Thrust in the leg of a motion platform has to get round its motor. Your plate takes it from one fork in the middle to six posts outside.

Take the fork's seat as zero. The fork comes from below, with a 19.95 mm pilot standing up 3 mm and four M6 threads at ±10 and ±16 mm from the axis. The posts are 12 mm in diameter, tapped M6 at their lower ends, on a 96 mm circle starting at 30°; they stand on the plate's upper face. The motor's flat end hangs at 12 mm, over the whole middle, and nothing may touch it.

The thrust is 6,780 N at most, push or pull, shared evenly by the posts. Dry indoor use, 300 plates a year.

The motor's end leaves 12 mm, so I make the plate 10 mm thick and keep 2 mm of air. It is a plain disc of C45, turned to 112 mm so that it covers the posts, then drilled. Nickel protects it.

No screw head may stand up under the motor. The four fork screws are M6 button heads, 3.3 mm high, in counterbores 12 mm wide and 3.7 mm deep. This leaves 6.3 mm of plate under the heads. The six post screws come from below through 6.6 mm holes.

The weakest line runs aslant through the axis, across the centre bore and two opposite counterbores. On a pull, three posts act on one side of it, at 48.0, 25.4 and 22.5 mm: 1,130 × 95.9 = 108,400 N mm. The fork screw on that side takes back 1,695 × 17.0 = 28,800, which leaves 79,600 N mm. With the counterbores counted as right through, 112 - 20 - 2 × 12 = 68 mm of width remains, so the stress is 79,600 / 1,133 = 70 MPa. C45 has ample reserve for the rise at the holes.

The 20 mm centre bore takes the fork's pilot.

CAD program (OpenSCAD, mm):

```openscad
// Tail plate.

$fn = 96;

LEAD_IN = 0.5;
PILOT_D = 20;
FORK_SCREWS = [for (x = [-10, 10], y = [-16, 16]) [x, y]];
FORK_HOLE = 6.6;
FORK_HEAD_ROOM = 12;
FORK_HEAD_SUNK = 3.7;  // low heads, sunk below the tail plate's face to clear the motor
TAIL_AT = 34;
POST_AT = 44;
TAIL_T = POST_AT - TAIL_AT;
LEG_D = 112;
TIE_PCD = 96;
TIE_COUNT = 6;
TIE_FIRST = 30;

eps = 0.01;

function circle_of(diameter, angles) =
    [for (a = angles) diameter / 2 * [cos(a), sin(a)]];

TIES = circle_of(TIE_PCD, [TIE_FIRST : 360 / TIE_COUNT : 359]);

// A ring with all four of its rims chamfered.
module ring(inner, outer, z0, z1, c) {
    ri = inner / 2;
    ro = outer / 2;
    rotate_extrude($fn = 192)
        polygon([
            [ri + c, z0], [ro - c, z0],
            [ro, z0 + c], [ro, z1 - c],
            [ro - c, z1], [ri + c, z1],
            [ri, z1 - c], [ri, z0 + c]
        ]);
}

module holes(d, places) {
    for (p = places)
        translate([p.x, p.y, -eps])
            cylinder(d = d, h = TAIL_T + 2 * eps);
}

difference() {
    ring(PILOT_D, LEG_D, 0, TAIL_T, LEAD_IN);
    holes(FORK_HOLE, TIES);
    holes(FORK_HOLE, FORK_SCREWS);
    for (p = FORK_SCREWS)
        translate([p.x, p.y, TAIL_T - FORK_HEAD_SUNK])
            cylinder(d = FORK_HEAD_ROOM, h = FORK_HEAD_SUNK + eps);
}
```
